A bandsaw's upper guide hangs on this part, which is raised and lowered by a handwheel.

Datum: the underside of the fixed bracket that it slides in, on the sliding axis; z up, y back.

- The bracket has a 30 mm bore from z 0 to 106.
- The lower end travels from z -403 to -28.
- A pinion, module 1.5, 20 teeth, 20 degrees, has its axis along x at y 28.5, z 64.
- A fixed dog of 5.5 mm diameter reaches in from the left at z 80. It must stop both turning and falling out.
- The guide's socket takes the lowest 28 mm. Halfway up it, an M8 screw enters from the right and a 5.5 mm dog from the left.
- 200 N of feed pushes back, 23 mm below the lower end. It may bend this part by 1 mm at most.
- The roof is at z 487.
- 400 a year, in wood dust.

The worst case is the lowest position, with 200 N acting 426 mm below the bracket. A 30 mm bar, taken at the roots of the rack, then bends 0.8 mm and is stressed to about 38 MPa. It is C45, turned at the ends and ground to 29.94 mm to slide in the bore.

It is 500 mm long. At the bottom of its travel 97 mm are still in the bracket, and at the top it stays 15 mm under the roof.

The rack is cut into the back of the bar, from 75 to 485 mm above the lower end. The pinion uses 92 to 467 mm, so it never reaches the last tooth.

On the left a keyway, 5.6 mm wide and 4 mm deep, takes the dog. Its ends are 375 mm apart, centre to centre, so they are also the stops for the travel.

The guide's fixings are 14 mm up: an M8 thread 20 mm deep on the right, and a 3 mm deep seat for the dog on the left.

CAD program (CadQuery, mm):

```python
"""Post.

The origin is the middle of its lower end; z up, y back.
PINION_Z, DOG_Z and UPPER_GUIDE_Z are heights above the floor; the bracket's underside, the brief's datum, is at 1410.
"""

from math import pi, radians, tan
import cadquery as cq

POST_Y = 88
POST_D = 30
POST_L = 500
POST_TRAVEL = (-255, 120)
MODULE = 1.5
BACKLASH = 0.15
PINION_Z = 1474
DOG_Z = 1490
UPPER_GUIDE_Z = 1212
SOCKET = (50, 78)
POST_Z = UPPER_GUIDE_Z + SOCKET[0]
GUARD_SCREWS = [(POST_Y, 64), (POST_Y, 30)]
DOG_DEPTH = 3

RACK_PITCH, RACK_GAPS, KEYWAY = pi * MODULE, range(-29, 59), (5.6, 4)

pitch_y, mesh, slope = POST_D / 2 - MODULE, PINION_Z - POST_Z, tan(radians(20))
root, tip = [RACK_PITCH / 4 + BACKLASH / 2 + h * MODULE * slope for h in (-1.25, 2)]

post = (
    cq.Workplane("XY")
    .circle((POST_D - 0.06) / 2)
    .extrude(POST_L)
    .faces("<Z or >Z")
    .edges()
    .chamfer(1)
)

gaps = (
    cq.Sketch()
    .push([(pitch_y, mesh + k * RACK_PITCH) for k in RACK_GAPS])
    .polygon([
        (-1.25 * MODULE, -root),
        (2 * MODULE, -tip),
        (2 * MODULE, tip),
        (-1.25 * MODULE, root),
        (-1.25 * MODULE, -root),
    ])
)
rack = cq.Workplane("YZ", origin=(-POST_D / 2, 0, 0)).placeSketch(gaps).extrude(POST_D)

keyway = (
    cq.Workplane("YZ", origin=(-POST_D / 2, 0, DOG_Z - POST_Z - sum(POST_TRAVEL) / 2))
    .slot2D(POST_TRAVEL[1] - POST_TRAVEL[0] + KEYWAY[0], KEYWAY[0], 90)
    .extrude(KEYWAY[1])
)

screw_z = GUARD_SCREWS[0][1] - SOCKET[0]
screw_hole = cq.Workplane("YZ", origin=(POST_D / 2, 0, screw_z)).circle(8 / 2).extrude(-20)
# seat for the dog in the guide's socket
dog_hole = (
    cq.Workplane("YZ", origin=(-POST_D / 2, 0, screw_z))
    .circle(KEYWAY[0] / 2)
    .extrude(DOG_DEPTH)
)

result = post.cut(rack).cut(keyway).cut(screw_hole).cut(dog_hole)
```
